- Seals a round power lead where it leaves a plastic housing on a servo motor; the joint must reach IP65.
- Lead: jacket 6.5 mm across.
- Housing: a hole of 8 mm in a wall 2.1 thick. The part goes in from the inside.
- A metal flange crimped on the lead, 12.8 mm wide and 8 high, stands 3.5 mm behind the wall's outer face and presses forward when someone pulls the lead, with up to 100 N.
- Inside the wall there is 5 mm from the hole's axis to the nearest surface.
- Surroundings: up to 95 °C, machine oil, now and then a water jet.
- 20,000 a year.

Lead and hole leave a ring 0.75 mm wide. Rubber seals it if its free wall is about a quarter thicker, so I give it a 6.4 mm bore and an 8.3 mm body: 0.95 mm of wall, squeezed by a fifth. Much more squeeze would make it hard to push in.

The body is 2.3 mm long and runs right through the wall. Behind it a rim, 9.4 mm across and 1.2 mm thick, can't pass the 8 mm hole. Together they are 3.5 mm long, so the crimped flange backs the rim, and a pull presses it against the wall instead of drawing the rubber out. A 0.3 mm chamfer at the front leads it into the hole.

Nitrile stands the oil and is cheap to compression-mould, parted at the rim's shoulder. At 95 °C it is near its usual limit, so ageing has to be tested.

CAD program (build123d, mm):

```python
"""Grommet. Z = 0 is the rim's shoulder; Z points out through the wall, whose outer face is at 2.3."""

from build123d import *

LEAD_IN = 0.3
GROMMET_D = 8.3
GROMMET_L = 2.3
GROMMET_RIM_D = 9.4
GROMMET_RIM_T = 1.2
GROMMET_BORE = 6.4  # between lead and hole its wall is squeezed from 0.95 to 0.75


def half_section(points):
    """What a lathe turns: (radius, z) corners, to be revolved about Z."""
    with BuildSketch(Plane.XZ) as section:
        Polygon(*points, align=None)
    return section.sketch


def circles(places, diameter, plane=Plane.XY):
    with BuildSketch(plane) as sketch:
        with Locations(places):
            Circle(diameter / 2)
    return sketch.sketch


def bush_section():
    return half_section([(0, 0), (GROMMET_D / 2, 0), (GROMMET_D / 2, GROMMET_L - LEAD_IN), (GROMMET_D / 2 - LEAD_IN, GROMMET_L), (0, GROMMET_L)])


with BuildPart() as grommet:
    revolve(bush_section(), Axis.Z)
    extrude(circles([(0, 0)], GROMMET_RIM_D), -GROMMET_RIM_T)
    Hole(GROMMET_BORE / 2)

result = grommet.part
```
